Light that glances off the inside of a telescope tube washes out the picture. Design a stop for it, partway down the tube.

Everything is measured from the rear face of the front lens, backward along the axis. The lens passes a beam 70 mm in diameter, which narrows evenly to an image 15.5 mm across at 692 mm. None of that beam may be cut. The stop's plane is at 151 mm. The aluminium tube is 74 mm inside, straight and painted black, and the part is slid in from the front before the lens is mounted.

It carries only its own weight, but has to survive parcel handling and -10 to 40 °C without working loose or pressing on the tube. 30,000 a year.

At 151 mm the beam is 70 - (70 - 15.5) × 151 / 692 = 58.1 mm wide. The hole is 59 mm, so the whole picture gets through and little else does.

A bare disc would tip as it slides down the tube, so the ring has a skirt 10 mm long that keeps it square and gives glue a surface. The skirt is 73.7 mm across at most. ASA grows about 0.1 mm more than aluminium between 20 and 40 °C, and the 0.3 mm gap allows for that.

It is moulded in black ASA with a 1.3 mm face and a skirt a little thicker, drafted so that it leaves a plain two-part tool. The gate sits on a small flat on the rim, so its scar cannot scrape the tube's paint.

CAD program (FreeCAD, mm):

```python
"""Baffle. z = 0 is the rear of its face, 152 mm behind the lens; z runs forward, so the skirt points to the lens."""

import math

import FreeCAD as App
import Part
from FreeCAD import Vector

profile = Part.makePolygon([
    Vector(29.5, 0, 0),
    Vector(36.85, 0, 0),
    Vector(36.75, 0, 10),
    Vector(35.2, 0, 10),
    Vector(35.1, 0, 1.3),
    Vector(29.5, 0, 1.3),
    Vector(29.5, 0, 0),
])
baffle = Part.Face(profile).revolve(Vector(0, 0, 0), Vector(0, 0, 1), 360)

# A flat on a round piece, so that the gate's scar lies below its fit.
lean = 10 * math.tan(math.radians(0.6))
gate_profile = Part.makePolygon([
    Vector(36.4, -9, 0),
    Vector(36.4 + 2, -9, 0),
    Vector(36.4 + 2, -9, 10),
    Vector(36.4 - lean, -9, 10),
    Vector(36.4, -9, 0),
])
gate_flat = Part.Face(gate_profile).extrude(Vector(0, 18, 0))

result = baffle.cut(gate_flat)
Part.show(result)
```
